Terminal strip slides over this plate on its way into a crimping applicator. The plate also carries the strip guides and a spring-loaded drag.

Measure x from the strip's centre line (right positive), y rearward from the front of the ram housing, and heights from the press bed.
- It rests on the applicator's foot at height 29, which ends at y = 85. The strip runs at height 37.
- A die block ends at y = 39.14. The track continues from there to the guides' end at y = 160.
- The guides' outer edges are at x = -18 and 25.
- M5 screws from below hold the plate at x = -13 and 18, y = 48.5 and 76.
- M5 screws from above hold the guides at x = -12.5 and 19.5, y = 56.5 and 152.
- Two M5 drag screws pass through at x = 15.5, y = 101.5 and 133.5, and must shift 1.5 mm sideways each way. Their springs press on the underside with about 38 N each.
- Dry workshop; 600 a year.

Foot and strip level fix the thickness at 8 mm. That is enough for M5 threads right through, so the plate needs no nuts and the screws from both sides use plain tapped holes.

The plate is 43 mm wide, flush with the guides, and 120.6 mm long. It starts 0.3 mm behind the die block, so that the block and not the track decides where the cutting tools sit.

Strip slides over the top at every stroke, so the material is 42CrMo4, milled, drilled and tapped first, then nitrided and ground. Grinding brings the top level with the tools ahead of it; a step there would catch the strip.

The drag screws pass through two cross slots, 5.5 mm wide with 3 mm between end centres. This gives the 1.5 mm of shift each way when the guide that carries the drag is reset. Everything else is a plain rectangle with through holes, which needs few set-ups.

The model, in CadQuery:

```python
"""Track plate."""

import cadquery as cq

FIT = 0.04
PITCH = 22
TAB = 0.4
CLEAR = {3: 3.4, 4: 4.5, 5: 5.5, 6: 6.6}
FOOT_TOP = 29
TRACK_SCREWS = [(x, y) for x in (-13, 18) for y in (48.5, 76)]
THICK = 3.5
INS_Y = -2
PUNCH_T = 2
PUNCH_Y = INS_Y + PITCH - TAB - PUNCH_T
STRIP_Z = 37
DIE_T = 16
REAR_SHEAR_Y = PUNCH_Y + PUNCH_T + FIT
DIE_Y = REAR_SHEAR_Y + THICK
DIE_END = DIE_Y + DIE_T  # rear face of the die block
TRACK_Y = (DIE_END + 0.3, 160)
TRACK_X = (-18, 25)
GUIDE_SHIFT = 1.5
GUIDE_SCREW_X, GUIDE_SCREW_Y = (-12.5, 19.5), (56.5, 152)
DRAG_SCREWS = [(15.5, 101.5), (15.5, 133.5)]

GUIDE_SCREWS = [(x, y) for x in GUIDE_SCREW_X for y in GUIDE_SCREW_Y]

result = (
    cq.Workplane("XY", origin=(0, 0, FOOT_TOP))
    .moveTo(TRACK_X[0], TRACK_Y[0])
    .box(TRACK_X[1] - TRACK_X[0], TRACK_Y[1] - TRACK_Y[0], STRIP_Z - FOOT_TOP, centered=False)
    .pushPoints(TRACK_SCREWS + GUIDE_SCREWS)
    .circle(5 / 2)
    .cutBlind(STRIP_Z - FOOT_TOP)
    .pushPoints(DRAG_SCREWS)
    .slot2D(2 * GUIDE_SHIFT + CLEAR[5], CLEAR[5])  # the drag shifts with the right guide
    .cutBlind(STRIP_Z - FOOT_TOP)
)
```
